The hydraulic tank of a driverless reach truck holds 27 litres of oil and stands on a thick steel deck; this is its bottom. The tank's sheet walls, 3 thick, measure 210 x 350 outside and are welded on top. From the tank's centre, the deck has four tapped M10 holes at x = ±85, y = ±191. At (-60, -130) an outlet boss, 56 in diameter with an M33 thread, is welded underneath and hangs through a 70 mm hole in the deck. The joint must stay oil-tight while the truck drives over floor joints. 150 a year.

The deck supports the underside everywhere but at the outlet, so the plate needs thickness only for its welds and bolts. I take S235 of 6 mm, twice the walls, which stays flat when they are welded to it.

It measures 222 x 410. Along the long sides it stands out 6 beyond the walls, just enough for an outside fillet weld that can be checked for leaks. At the two ends it stands out 30. The bolts pass there, outside the oil, so they need no seals, and their heads clear the wall by 8.

Over the outlet a 36 mm hole is wider than the M33 thread. The bore stays clear, and the boss still has a ring 10 wide to seat on. The corners are rounded to 8. The whole shape, holes included, comes off the laser in one go and is painted once the tank is welded.

The part in FreeCAD (millimetres):

```python
"""Tank base."""

import FreeCAD as App
import Part
from FreeCAD import Vector

NEAR, FAR = SIDES = (-1, 1)
CLEAR = {3: 3.4, 4: 4.5, 5: 5.5, 6: 6.6, 8: 9, 10: 11, 12: 13.5, 16: 17.5, 20: 22}  # clearance holes, ISO 273
TANK_SIZE = (210, 350, 390)
TANK_BASE_T = 6
TANK_BOLTS = (170, 382)
OUTLET_AT = (-60, -130)
PORT_D = 33


def span(x0, x1, y0, y1, z0, z1, radius):
    """A box between the given limits, with its upright edges rounded."""
    box = Part.makeBox(x1 - x0, y1 - y0, z1 - z0, Vector(x0, y0, z0))
    upright = [e for e in box.Edges if e.BoundBox.ZLength > (z1 - z0) / 2]
    return box.makeFillet(radius, upright)


def grid(pitch, centre=(0, 0)):
    return [(centre[0] + i * pitch[0] / 2, centre[1] + j * pitch[1] / 2) for j in SIDES for i in SIDES]


def holes(diameter, points):
    return [Part.makeCylinder(diameter / 2, TANK_BASE_T + 2, Vector(x, y, -1)) for x, y in points]


TANK_X = TANK_SIZE[0] / 2

base = span(-TANK_X - 6, TANK_X + 6, -TANK_BOLTS[1] / 2 - 14, TANK_BOLTS[1] / 2 + 14, 0, TANK_BASE_T, 8)
base = base.cut(holes(CLEAR[10], grid(TANK_BOLTS)) + holes(PORT_D + 3, [OUTLET_AT]))

result = base
Part.show(result)
```
